Four of these brackets hang a drone's granule hopper under two rails. Each rail is a channel, open downward, 26 mm wide inside, with 28 mm deep sides. The hopper's flat aluminium lid lies 36.5 mm below the inside of the channel's back. A vertical M6 screw comes down through that back, on the rail's centreline. Hopper and lid are 460 mm across; from their axis, the rail's centreline lies 137 mm to one side and the screw 159 mm along it. The pull should enter the lid close to the hopper's cylindrical wall. Hopper, spreader and load weigh about 36 kg of the drone's 80 kg. At their peak the eight rotors pull with 2000 N, which is 2.55 g, so each bracket carries 225 N. No spanner fits inside the channel. Fertiliser dust settles there. Yearly need: 100.

The pull has to move sideways from the screw toward the hopper's wall, so a simple angle is the natural shape. It is cut from 3 mm 5052-H32 sheet, bent once and welded to the lid, which is aluminium too.

The upright is 36.5 mm high and stands as far out as the round lid allows: one corner reaches the hopper's wall and the middle is about 7 mm inside it, so the lid bends little. The upper leg is 28 mm long and lies against the channel's back. At 22 mm wide, the bracket has 2 mm of room on each side.

The screw sits 15.5 mm from the middle of the upright. At 225 N that is 3.5 N m. Clamped flat by the screw, the short upper leg is stiffer than the 35 mm upright and takes about 70% of this at the screw, where the nut's hole leaves 13.3 mm of width: 2.4 N m on a section modulus of 13.3 x 3² / 6 = 20 mm³, or 120 MPa. The sheet yields at about 160 MPa, so it holds. The other 30% bends the top of the upright, at 32 MPa on 22 x 3² / 6 = 33 mm³. Less than that reaches its foot, where the weld softens the sheet to a yield of about 65 MPa. An 8.7 mm hole holds a pressed-in M6 nut, so the screw is tightened from above alone.

CAD program (CadQuery, mm):

```python
"""Hopper lug. The origin is the middle of its upper outer edge."""

import cadquery as cq

ARM_Z = 935  # middle of the arms above the floor
HUB_HALF = 62  # half of the room between the two plates of the drone's hub; the rails lie under the lower one
HUB_PLATE = 3
HUB_FLOOR = ARM_Z - HUB_HALF - HUB_PLATE
RAIL_WALL = 2
HOPPER_TOP = 830
TOP_THICK = 1.5
LUG_Y = 176
LUG_SIZE = (22, 28)
LUG_THICK = 3
HANGER_Y = 159
CLINCH = {4: (5.4, 7.9, 2), 5: (6.4, 8.7, 2), 6: (8.7, 11, 4)}  # shank, body, height


def angle_section(along, up, thick):
    """Sheet bent square, at a radius of its thickness; the outer corner is the origin."""
    return (
        cq.Workplane("YZ")
        .moveTo(-along, 0)
        .lineTo(-2 * thick, 0)
        .tangentArcPoint((0, -2 * thick), relative=False)
        .lineTo(0, -up)
        .lineTo(-thick, -up)
        .lineTo(-thick, -2 * thick)
        .tangentArcPoint((-2 * thick, -thick), relative=False)
        .lineTo(-along, -thick)
        .close()
    )


FILLER_Z = HOPPER_TOP + TOP_THICK
LUG_HEIGHT = HUB_FLOOR - RAIL_WALL - FILLER_Z

lug = (
    angle_section(LUG_SIZE[1], LUG_HEIGHT, LUG_THICK)
    .extrude(LUG_SIZE[0] / 2, both=True)
    .faces(">Z")
    .workplane(origin=(0, HANGER_Y - LUG_Y, 0))
    .hole(CLINCH[6][0])
)

result = lug
```
